This is the pressure casing of a coolant pump, and it also holds the pump's stages clamped together. Datum: the shoulder on the motor-side casting.
- Two castings enter it, one from each end, with end planes at 0 and 174 mm. Measured inward from its plane, each has an 88.35 mm land, an 84.4 mm groove from 3.2 to 6.5 for an O-ring of 2.5 mm cord, and a male 88 x 1.5 thread from 11 to 21.
- Inside: steel bowls 85.6 mm across, and a casting's nose of 85.8 mm. Neither may touch.
- It must pass a 110 mm tank opening.
- Pressure: 12.4 bar working, 18.6 bar on test. Clamping: 7 kN.
- Immersed in coolant, in view on the machine.
- 5,000 a year.

Drawn 304 tube, 91 x 2.5 mm, passes the opening and needs no paint. It is sawn to 174 mm, and its ends and bore are turned. A 0.2 mm step turned in the outside sets off a band at each end.

Each mouth is 88.5 mm, which leaves the O-ring a 2.05 mm gap and squeezes it 18%. The ring stands 89.4 mm across before it enters, so a lead-in opens to 89.9. Behind the mouth comes the 88 x 1.5 thread with a relief. The bore is sized to 86.4 mm, 0.4 mm a side clear of the bowls and 0.3 of the nose.

The thread leaves 1.3 mm of wall at its thinnest. On test 11.4 kN of pressure load and at most 7 kN of clamping act on 365 mm², or 50.5 MPa. The hoop stress at the 1.25 mm mouth is 66 MPa. Both are about a third of 304's yield or less.

The part in CadQuery (millimetres):

```python
"""Tube."""

import cadquery as cq

CASING_THREAD = (88, 1.5)
TUBE_D, TUBE_L, TUBE_BAND, BAND_STEP, BAND_RUN_OUT = 91, 174, 19, 0.2, 12  # the step behind each band is turned, not swaged
TUBE_BORE = 86.4  # sized with the threads' core, so that the bowls and the head's nose stand clear
MOUTH_D, MOUTH_L, LEAD_D, LEAD_L, TUBE_EDGE, TUBE_THREAD_TO, RELIEF_W = 88.5, 9.5, 89.9, 2, 0.1, 22, 3  # 20 degree lead-in

outside, major, mouth = TUBE_D / 2, CASING_THREAD[0] / 2, MOUTH_D / 2
end = [(outside - TUBE_EDGE, 0), (LEAD_D / 2, 0), (mouth, LEAD_L), (mouth, MOUTH_L), (major, MOUTH_L + 0.25), (major, TUBE_THREAD_TO + RELIEF_W),
       (TUBE_BORE / 2, TUBE_THREAD_TO + RELIEF_W)]
band = [(outside, TUBE_L - TUBE_EDGE), (outside, TUBE_L - TUBE_BAND), (outside - BAND_STEP, TUBE_L - TUBE_BAND - 0.5),
        (outside, TUBE_L - TUBE_BAND - BAND_RUN_OUT)]

result = (
    cq.Workplane("XZ")
    .polyline([*end, *[(r, TUBE_L - z) for r, z in reversed(end)], *band, *[(r, TUBE_L - z) for r, z in reversed(band)]])
    .close()
    .revolve(360, (0, 0, 0), (0, 1, 0))
)
```
